- Two of these sit on a siren's rotor shaft. One keeps the inner rings of two 608 ball bearings apart; the other stands between the front bearing and the rotor's hub.
- Shaft: 8 mm.
- Inner rings: 8 mm bore, faces 12.5 mm across. Hub face: 14 mm across.
- The outer rings are held 3 mm apart by a separate ring with an 18.5 mm bore. The two lengths must agree within 0.01 mm, or the nut loads the balls.
- An M6 nut clamps the whole stack with up to 5 kN.
- Turns with the shaft at 4,200 rpm.
- 20,000 a year.

Length is what counts here, so the ring is pressed and sintered in steel, and both faces are ground to 3 mm in one load with the outer ring.

The outside is 11.5 mm, which stays within the 12.5 mm face of the inner ring and clear of everything that stands still. The bore is 8.2 mm: it slides over the shaft without a fit, because the clamped faces do the work.

The section is 51 mm2, so 5 kN presses it with 98 MPa. Sintered steel takes that without hardening.

The part in OpenSCAD (millimetres):

```openscad
// Spacer.

$fn = 96;

SPACER_D = 11.5;
SPACER_BORE = 8.2;
SPACER_L = 3;

eps = 0.01;

difference() {
    cylinder(d = SPACER_D, h = SPACER_L);
    translate([0, 0, -eps])
        cylinder(d = SPACER_BORE, h = SPACER_L + 2 * eps);
}
```
